- Stub axle on the free side of a camera's pitch axis; a motor drives the other side.
- Datum: outer face of the camera's side panel, on the axis.
- Panel: 1.5 mm sheet with an 8.5 mm centre hole and four M2 screws from inside on a 13 mm circle.
- Bearing 6803 (17 x 26 x 5 mm, inner ring 19.9 across) from 20.5 to 25.5 mm out. Its outer ring may slide in its seat; its inner ring must stay put.
- The camera weighs 1.4 kg and swings 30° each way. In a hard landing at 3 g this side carries 21 N.
- It must run true with the motor's shaft.
- 3,000 a year.

Everything here but the four threads is round and shares one axis, so it is turned from bar; driven tools on the lathe drill and tap the threads. The load is slight: 21 N at 23 mm is 0.5 N m, which makes about 1 MPa at the 17 mm foot. The bearing sets the size, not strength. I take 7075 because four M2 threads must hold in the end face.

A short pilot, 8.46 mm across, centres the pin in the panel; the threads are 5.1 mm deep. The middle is 19.4 mm across. That makes a shoulder for the bearing but stays within its 19.9 mm inner ring, so it never rubs the outer one.

The journal is 17.006 mm, a light press fit, so the inner ring turns with the pin while the outer ring slides. A 7 mm bore right through saves weight and still leaves 2.0 mm beside the threads.

The part in build123d (millimetres):

```python
"""Pitch pin. z runs outward along the axis, and the panel's outer face lies at z = -2.5 (SHAFT_START)."""

import math
from functools import cache
from build123d import *

CUT = Mode.SUBTRACT
Z = Vector(0, 0, 1)
PITCH = {2: 0.4, 2.5: 0.45, 3: 0.5, 4: 0.7}  # metric coarse threads
JOURNAL_TIGHT = 0.006
B6803 = (17, 19.9, 26, 5)
CUP_END = 18
SHAFT_START = -2.5
SHAFT_BORE = 7
SHAFT_PCD = 13
SHAFT_PILOT = 8.5
PANEL_T = 1.5


def outline(points):
    """A sketch through (u, v) corners; (u, v, r) rounds that corner."""
    with BuildSketch() as sketch:
        Polygon(*[p[:2] for p in points], align=None)
        for u, v, r in (p for p in points if len(p) > 2 and p[2]):
            fillet(sketch.vertices().sort_by_distance((u, v, 0))[0], r)
    return sketch.sketch


def polar(r, degrees):
    return r * math.cos(math.radians(degrees)), r * math.sin(math.radians(degrees))


def spun(profile, plane=Plane.XY, mode=Mode.ADD):
    """Revolves (radius, height) corners about the plane's normal."""
    return revolve(plane * (Plane.XZ * outline(profile)), Axis(plane.origin, plane.z_dir), mode=mode)


def seat(at, up=Z, across=None):
    """The place of a screw's head, which looks toward up."""
    return Plane(at, x_dir=across, z_dir=up).location


def rounds(seats, d, start, end, mode=Mode.ADD):
    """A cylinder at each seat, from start to end below it."""
    with Locations(*[s * Pos(0, 0, -(start + end) / 2) for s in seats]):
        Cylinder(d / 2, end - start, mode=mode)


def holes(seats, d, start, end):
    rounds(seats, d, start, end, CUT)


def tapped(seats, d, start, end):
    """Blind threads, drilled two pitches deeper."""
    holes(seats, d, start, end)
    holes(seats, d - PITCH[d], start, end + 2 * PITCH[d])


def at_z(points, z, up=Z):
    return [seat((x, y, z), up) for x, y in points]


SHAFT_SEATS = at_z([polar(SHAFT_PCD / 2, 45 + 90 * k) for k in range(4)], SHAFT_START - PANEL_T, -Z)
SHAFT_THREAD = 5.1
JOURNAL = (B6803[0] + JOURNAL_TIGHT) / 2
SHOULDER = 9.7
PILOT_END = SHAFT_START - PANEL_T + 0.1
SHAFT_END = [(SHAFT_BORE / 2, PILOT_END), (SHAFT_PILOT / 2 - 0.3, PILOT_END), (SHAFT_PILOT / 2 - 0.02, PILOT_END + 0.3), (SHAFT_PILOT / 2 - 0.02, SHAFT_START), (JOURNAL - 0.3, SHAFT_START), (JOURNAL, SHAFT_START + 0.3)]


def idler_profile(shoulder):
    end = shoulder + B6803[3]
    return [*SHAFT_END, (JOURNAL, 0.1), (SHOULDER, 0.1), (SHOULDER, shoulder), (JOURNAL, shoulder), (JOURNAL, end - 0.3), (JOURNAL - 0.3, end), (SHAFT_BORE / 2, end)]


NOD_PIN_PROFILE = idler_profile(CUP_END)


def gimbal_pin(profile):
    with BuildPart() as pin:
        spun(profile)
        tapped(SHAFT_SEATS, 2, PANEL_T, PANEL_T + SHAFT_THREAD)
    return pin.part


@cache
def make_pitch_pin():
    return gimbal_pin(NOD_PIN_PROFILE)


result = make_pitch_pin()
```
